This cover forms the palm side of a prosthetic finger's first segment and bears on whatever is held, with up to 63 N; 600 are needed a year. With x from the knuckle axis to the middle joint at 45 mm and z toward the back, it fits under a beam 5.6 mm wide with its underside at z -3.8 and 2.4 mm holes at x 20 and 30, through which two 2.2 mm tapping screws with 4.2 mm heads run into the back cover, whose lower edge lies at z -1 and which narrows to 11.1 mm from x 32.5 on. Two moving links need room to 5.4 mm either side of the middle and down to z -8 at x 10, -6 at 17 and -3.9 from 25; lugs lying 5.55 to 7.25 mm off the middle swing within 8 mm of the middle joint's axis, and the shut finger's next segment comes up to a line from (33, -9) to (37.2, -2). The palm then needs room on the knuckle's side of a line from (11, -3) to (16, -9).

The cover is a thin, curved trough that must dodge links inside and the next segment outside. Printing it in PA12 powder gives both shapes at once, and it is then sanded and painted.

A rib 5 mm wide reaches up between the links to the beam. The screws clamp 1.5 mm of it, so tightening them does not bend the trough. Their heads lie in 4.4 mm holes below the surface that grips.

The room inside is 11.5 mm wide, which leaves about 1.6 mm of wall beside the seam at the waist. In the room's two lower corners, though, the back cover's fullness of 2.6 or 2.7 would leave only about 0.2 mm at x 15 and 0.4 mm at x 17, too thin to print and sand, and the groove would break through. So the outside is fuller there: the first four of FINGER_ROWS and FINGER_CUFF have a fullness (their sixth number) of 5, which leaves about 1.1 mm beside the groove and 0.8 mm in it; with 4, only 0.5 mm would be left in the groove. At the seam the two covers still meet within 0.05 mm. Near the middle joint two ears rise beside the narrowed back cover and hide the links there. They end on an arc of 8.3 mm round the joint, 0.3 mm clear of the lugs.

The underside is cut back at both ends for the shut finger. The seam has a gap of 0.15 mm, so paint does not hold the covers apart. A fine groove sets off a cuff at the base.

The model, in build123d:

```python
"""Finger front cover."""

import math
from functools import cache
from build123d import *

PX = (1, 0, 0)
NZ = (0, 0, -1)


def polar(r, angle, u=0, v=0):
    return u + r * math.cos(math.radians(angle)), v + r * math.sin(math.radians(angle))


FINGERS = {
    "index": ((86, 26.2, 14), 0, -1, 60),
    "middle": ((89.5, 4.7, 16), 0, 1.5, 60),
    "ring": ((88.5, -16.5, 14.5), -3.5, 4, 60),
    "little": ((83, -37, 10.5), -6, 9, 65),
}
PROXIMAL = 45  # knuckle to middle joint
WEB = 2.8
NECK = 5.45
CHEEK = 5.55
NECK_TOP = 7.3
NECK_END = 13
NECK_R = 4
BEAM_TOP = 1.5
BEAM_LOW = -3.8
COVER_SCREWS = (20, 30)
# The first four rows and the cuff are fuller than the back cover's, to leave a wall round the room's lower corners.
FINGER_ROWS = [(11.2, -7.5, 7.5, -7.6, 8.3, 5), (12.5, -8.3, 8.3, -8.4, 9, 5), (17, -8, 8, -8.1, 8.7, 5), (24, -7.4, 7.4, -7.4, 8.3, 5), (32, -7.9, 7.9, -7.5, 8.8, 2.8), (38, -8.2, 8.2, -7.6, 9.3, 3.1), (42, -7.7, 7.7, -7.2, 8.9, 3.2)]
FINGER_CUFF = (13.8, -7.95, 7.95, -8.05, 8.65, 5)  # floor of the fine line that sets off the cuff at a cover's base
FINGER_SEAM = (32.5, -1)  # the front cover's ears start here; height of the seam behind them
ADD = Mode.ADD
CUT = Mode.SUBTRACT


def belt(*corners):
    """A sketch whose edge runs anticlockwise round circles (u, v, r): r > 0 bulges, r < 0 is hollow, none is a sharp corner."""
    corners = [(*c, 0)[:3] for c in corners]
    legs, edges = [], []
    for (u0, v0, r0), (u1, v1, r1) in zip(corners, corners[1:] + corners[:1]):
        out = math.degrees(math.atan2(v1 - v0, u1 - u0) - math.acos((r0 - r1) / math.hypot(u1 - u0, v1 - v0)))
        legs.append((out, polar(r0, out, u0, v0), polar(r1, out, u1, v1)))
    for (u, v, r), (before, _, start), (after, end, onward) in zip(corners, legs[-1:] + legs, legs):
        if r:
            sweep_angle = (after - before) % 360 if r > 0 else -((before - after) % 360)
            edges.append(Edge.make_three_point_arc(start, polar(r, before + sweep_angle / 2, u, v), end))
        edges.append(Edge.make_line(end, onward))
    return Face(Wire(edges))


def rounded(*corners):
    """An anticlockwise polygon; a third number rounds that corner."""
    spots, circles = [Vector(*c[:2]) for c in corners], []
    for before, here, after, corner in zip(spots[-1:] + spots, spots, spots[1:] + spots[:1], corners):
        r, a, b = (*corner, 0)[2], (before - here).normalized(), (after - here).normalized()
        centre = here + (a + b) * (r / abs(a.cross(b).Z)) if r else here
        circles.append((centre.X, centre.Y, math.copysign(r, b.cross(a).Z)))
    return belt(*circles)


def oblong(u0, u1, v0, v1, r=0):
    return rounded((u0, v0, r), (u1, v0, r), (u1, v1, r), (u0, v1, r))


def disc(u, v, r):
    return Face(Wire.make_circle(r, Plane((u, v, 0))))


def arch(half, low, top, r):
    return rounded((-half, low), (half, low), (half, top, r), (-half, top, r))


def across(sketch, y0, y1, mode=ADD, place=Pos()):
    """Extrudes a side view (x, z) along y."""
    return extrude(place * (Plane.XZ.offset(-y0) * sketch), y1 - y0, place.y_axis.direction, mode=mode)


def upward(sketch, z0, z1, mode=ADD, place=Pos()):
    """Extrudes a plan (x, y) along z."""
    return extrude(place * (Plane.XY.offset(z0) * sketch), z1 - z0, place.z_axis.direction, mode=mode)


def along(sketch, x0, x1, mode=ADD, place=Pos()):
    """Extrudes a section (y, z) along x."""
    return extrude(place * (Plane.YZ.offset(x0) * sketch), x1 - x0, place.x_axis.direction, mode=mode)


def turned(profile, mode=ADD, place=Pos()):
    """Revolves a profile of (diameter, z) about z."""
    return revolve(place * Face(Wire.make_polygon([(d / 2, 0, z) for d, z in profile])), place.z_axis, mode=mode)


def aim(at, way):
    """A place whose z points that way."""
    return Location(Plane(at, z_dir=way))


def screw_seat(place, d, head, depth, above=4):
    """A clearance hole under the plane of place, and room for the head above it."""
    turned([(0, -depth), (d, -depth), (d, 0), (head, 0), (head, above), (0, above)], CUT, place)


def ring(row, count, seam=-90):
    """One section of a skin."""
    x, y0, y1, z0, z1, full = row[:6]
    full_below, mid, slope, ridge, heel = row[6:] or (full, (z0 + z1) / 2, 0, 0, 0)
    points = []
    for k in range(count):
        c, s = polar(1, 360 * k / count + seam)
        n, high = (full, z1 - mid) if s > 0 else (full_below, mid - z0)
        r = (abs(c) ** n + abs(s) ** n) ** (-1 / n)
        y, z = (y0 + y1) / 2 + (y1 - y0) / 2 * r * c, mid + high * r * s
        if s > 0:
            crests = [at[1] + (x - at[0]) * math.radians(fan) - 13 * math.radians(roll) for at, fan, roll, _ in FINGERS.values()]
            z += (r * s) ** 2 * (slope * (y - (y0 + y1) / 2) + ridge * sum(math.exp(-(((y - crest) / 7) ** 2)) for crest in crests))
        else:
            z += (r * s) ** 2 * heel * (y - (y0 + y1) / 2)
        points.append(Vector(x, y, z))
    return Wire([Edge.make_spline(points, periodic=True, parameters=list(range(count + 1)))])


def skin(rows, inset=0, past=0, count=20, steps=14, seam=-90):
    """A smooth solid through the rows, inset under their surface and drawn on past both ends."""
    slope = lambda k, i: (rows[min(k + 1, len(rows) - 1)][i] - rows[max(k - 1, 0)][i]) / (rows[min(k + 1, len(rows) - 1)][0] - rows[max(k - 1, 0)][0])
    rows = [(r[0] + past * ((k == len(rows) - 1) - (k == 0)), *(r[i] + inset * math.hypot(1, slope(k, i)) * (1 if i % 2 else -1) for i in range(1, 5)), *r[5:]) for k, r in enumerate(rows)]
    spans = [math.hypot(b[0] - a[0], max(abs(v - u) for u, v in zip(a[1:5], b[1:5]))) for a, b in zip(rows, rows[1:])]
    rates = [[(v - u) / h for u, v in zip(a, b)] for a, b, h in zip(rows, rows[1:], spans)]
    tangents = [rates[0], *([2 * p * q / (p + q) if p * q > 0 else 0 for p, q in zip(a, b)] for a, b in zip(rates, rates[1:])), rates[-1]]
    sections = []
    for i in range(steps + 1):
        s, k = i * sum(spans) / steps, 0
        while k < len(spans) - 1 and s > spans[k]:
            s, k = s - spans[k], k + 1
        t, h = s / spans[k], spans[k]
        row = [(1 + 2 * t) * (1 - t) ** 2 * a + t * (1 - t) ** 2 * h * p + t * t * (3 - 2 * t) * b + t * t * (t - 1) * h * q for a, b, p, q in zip(rows[k], rows[k + 1], tangents[k], tangents[k + 1])]
        sections.append(ring(row, count, seam))
    return Solid.make_loft(sections)


@cache
def finger_cover():
    """A skin all round the proximal phalanx, from which the front cover is cut at the seam."""
    room = CHEEK + 0.2
    with BuildPart() as cover:
        add(skin(FINGER_ROWS, steps=22))
        extrude(Plane.YZ.offset(FINGER_CUFF[0]) * oblong(-12, 12, -12, 12) - Face(ring(FINGER_CUFF, 20)), 0.5, PX, mode=CUT)
        along(arch(room, -2, NECK_TOP + 0.2, NECK_R + 0.2), 10, NECK_END + 0.3, CUT)
        across(belt((10, -8), (17, -6), (25, -3.9), (43, -3.9), (43, 7.7), (37, 7), (30, 4.6), (22, 2.2), (16.5, 2.2), (13, 4.6), (10, 4.6)), -room, room, CUT)  # the links sweep here
        across(oblong(17, 33, BEAM_TOP, 7), -WEB + 0.3, WEB - 0.3)  # rib on the phalanx
        across(oblong(17, 33, -6.5, BEAM_LOW), -WEB + 0.3, WEB - 0.3)
        across(belt((9, -9), (16, -9), (11, -3), (9, -3)), -10, 10, CUT)  # clears the palm
        across(belt((33, -9), (44, -9), (44, -2), (37.2, -2)), -10, 10, CUT)  # clears the distal phalanx
        for y0, y1 in ((-10, -NECK + 0.2), (NECK - 0.2, 10)):
            across(disc(PROXIMAL, 0, 8.3), y0, y1, CUT)
    return cover.part


x, z = FINGER_SEAM
ear = CHEEK + 0.3
with BuildPart() as cover:
    add(finger_cover())
    upward(belt((10, -10), (x + 0.3, -10), (x + 0.3, -ear), (44, -ear), (44, ear), (x + 0.3, ear), (x + 0.3, 10), (10, 10)), z - 0.15, 12, CUT)
    for at in COVER_SCREWS:
        screw_seat(aim((at, 0, BEAM_LOW - 1.5), NZ), 2.4, 4.4, 2)

result = cover.part
```
